Power modules slide into a charging column's rack like drawers, each on two ledges, and the six bays need twelve ledges a column: 12,000 a year. A module is 280 mm wide, 460 long and 88 high, weighs about 15 kg, and runs between two walls of 2.5 mm galvanised steel that stand 286 apart; its lower edges are rounded to 3, and its lid screws stand 2.4 out of its sides, 78 above its floor. In the lowest and the fifth bay the stud of a cable clamp's pillar stands 2.5 out of one wall, 64 above the module's floor and 13 behind its face. The next module follows at a pitch of 96, a cross strip stands 466 behind the module's face, and the ledge has to guide the module sideways as well as carry it, also when it is partly pulled out.

The ledge has to carry, guide and fit into narrow gaps. An angle of 20 x 20 in 2 mm sheet carries and fits, and it guides once the lid screws' heads and the clamp studs are lower. Its level leg carries the module. Its upright leg takes 2 of the 3 mm between module and wall, which leaves 1 mm of play on each side. Screw heads 2.4 high meet the wall after only 0.6, and studs that stand 2.5 out meet the module after 0.5, so with these the module never reaches the leg.

I therefore ask the module's designer for lid screws with M3 button heads, 1.65 high, and the designer of the clamps' pillars for studs shorter by 1, which stand 1.5 out of the wall. The ledge needs both changes and stays as it is. With the module against the upright leg, 2 mm then remain beside it: the heads clear the wall by 0.35 and the studs clear the module by 0.5.

The upright leg ends 18 above the module's floor, far below the lid screws that would strike it. Modules stand 8 apart in height, and the level leg takes only 2 of that. The bend's inside radius of 2 stays clear of the module's rounded edge.

At 450 long, set 10 behind the module's face, the ledge ends level with the module's rear and 6 before the cross strip.

Each ledge carries 15 x 9.81 / 2 = 74 N. If only 50 mm of its length took this at the toe, the stress would be 74 x 18 / (50 x 2² / 6) = 40 N/mm².

For 12,000 a year I crop slit galvanised coil to length and fold it once. The upright leg is spot-welded to the wall.

CAD program (CadQuery, mm):

```python
"""Module ledge.

x = 0 is the middle of its length, 235 behind the module's face.
y = 0 lies on the wall, z = 0 at the underside of the module's floor.
"""

import cadquery as cq

SKIN = 2

LEDGE_LONG = 450

ledge = (
    cq.Workplane("YZ", origin=(-LEDGE_LONG / 2, 0, 0))
    .polyline([(0, 18), (0, -SKIN), (20, -SKIN), (20, 0), (SKIN, 0), (SKIN, 18)])
    .close()
    .extrude(LEDGE_LONG)
    .edges(cq.selectors.NearestToPointSelector((0, SKIN, 0)))
    .fillet(SKIN)
    .edges(cq.selectors.NearestToPointSelector((0, 0, -SKIN)))
    .fillet(2 * SKIN)
)

result = ledge
```
